Background: a 180 g reaction wheel is driven straight from a motor shaft at up to 6,000 rpm, with constant reversals. This part joins the two.

Take z = 0 as the face where the wheel seats, with +z toward the motor.
- Shaft: 3.99 mm, plain, passing right through.
- Wheel: a web from z = −2.5 to 0 with an 8 mm H7 centre hole and three countersunk M3 holes on an 18 mm circle. Behind the web, from z = 0 to 5.5, the part lies in a pocket: a triangle rounded at 3.7 mm radius about the three screws.
- Outer bearing: its inner ring, 4 mm bore and 5.4 mm outside, starts at z = −3. The part must bear on this ring and touch nothing else of the bearing.
- A fixed bracket lies at z = 7; keep 1 mm away.
- Peak torque is 0.216 N m.
- The wheel must run true and come off for service without disturbing the grip on the shaft.
- Quantity: three a year.

True running depends on the bore being square to the wheel's seat. The seat, a 7.98 mm pilot, the nose and the 4 mm bore are therefore turned from stainless 304 in one chucking. The outside is then milled to a rounded triangle, which puts metal round the three wheel screws and little elsewhere. Its 3.5 mm radius about each screw leaves 0.2 mm to the wheel's pocket all round.

The body is 5.5 mm thick and stays 1.5 mm clear of the bracket. The pilot fills the wheel's 2.5 mm web. Beyond it a nose 5.4 mm across and 0.5 mm high meets the bearing's inner ring without touching its shield.

Three M3 set screws enter through the triangle's flats, between the wheel screws, and grip the shaft. At a 2 mm radius the peak torque is 0.216 / 0.002 = 108 N, or 36 N for each screw. Half-way up the body they keep about 1 mm of metal on either side. Three separate M3 threads hold the wheel, so once the bearing is off the shaft, the wheel comes off while the hub stays clamped.

CAD program (FreeCAD, mm):

```python
"""Hub. The face that carries the wheel is z = 0, with the pilot and the nose below it."""

import math
import FreeCAD as App
import Part
from FreeCAD import Vector

BREAK = 0.3
M3 = 3
SHAFT_D = 4
BEARING_W = 4
INNER_RING_D = 5.4
WHEEL_W = 8
WHEEL_DEPTH = 4.5
WHEEL_SCREW_R = 9
WHEEL_WEB = 2.5
HUB_R = 3.5
HUB_T = WHEEL_W - WHEEL_WEB
PILOT_D = 8
PILOT_PLAY = 0.02
NOSE_H = WHEEL_DEPTH - BEARING_W  # the hub's nose bears on the bearing's inner ring


def polar(radius, angle):
    return radius * math.cos(math.radians(angle)), radius * math.sin(math.radians(angle))


def rims(part, diameter):
    """The part's round edges of that diameter."""
    return [
        edge for edge in part.Edges
        if isinstance(edge.Curve, Part.Circle) and abs(2 * edge.Curve.Radius - diameter) < 0.01
    ]


WHEEL_HOLES = [polar(WHEEL_SCREW_R, 120 * k) for k in range(3)]
SET_SCREW_ANGLES = [60 + 120 * k for k in range(3)]
HUB_FLAT = WHEEL_SCREW_R / 2 + HUB_R


def triangle(points, radius):
    """A triangle rounded about three screws."""
    corners = [Vector(x, y, 0) for x, y in points]
    outward = [
        (corners[(k + 1) % 3] - corners[k]).cross(Vector(0, 0, 1)).normalize() for k in range(3)
    ]
    edges = []
    for k in range(3):
        start, end = corners[k], corners[(k + 1) % 3]
        out, next_out = outward[k], outward[(k + 1) % 3]
        middle = (out + next_out).normalize()
        edges.append(Part.LineSegment(start + out * radius, end + out * radius).toShape())
        edges.append(
            Part.Arc(end + out * radius, end + middle * radius, end + next_out * radius).toShape()
        )
    return Part.Face(Part.Wire(edges))


hub = triangle(WHEEL_HOLES, HUB_R).extrude(Vector(0, 0, HUB_T))
hub = hub.makeChamfer(BREAK, [e for e in hub.Edges if e.BoundBox.ZLength < 0.01])

pilot = Part.makeCylinder((PILOT_D - PILOT_PLAY) / 2, WHEEL_WEB, Vector(0, 0, -WHEEL_WEB))
pilot = pilot.makeChamfer(BREAK, [e for e in pilot.Edges if e.CenterOfMass.z < -WHEEL_WEB + 0.01])
nose = Part.makeCylinder(INNER_RING_D / 2, WHEEL_WEB + NOSE_H, Vector(0, 0, -WHEEL_WEB - NOSE_H))
hub = hub.fuse(pilot).fuse(nose).removeSplitter()

bottom = Vector(0, 0, -WHEEL_WEB - NOSE_H - 1)
through = HUB_T + WHEEL_WEB + NOSE_H + 2
hub = hub.cut(Part.makeCylinder(SHAFT_D / 2, through, bottom))
hub = hub.makeChamfer(BREAK, rims(hub, SHAFT_D))

for x, y in WHEEL_HOLES:
    hub = hub.cut(Part.makeCylinder(M3 / 2, through, bottom + Vector(x, y, 0)))
for angle in SET_SCREW_ANGLES:
    hub = hub.cut(
        Part.makeCylinder(M3 / 2, HUB_FLAT + 1, Vector(0, 0, HUB_T / 2), Vector(*polar(1, angle), 0))
    )

result = hub
Part.show(result)
```
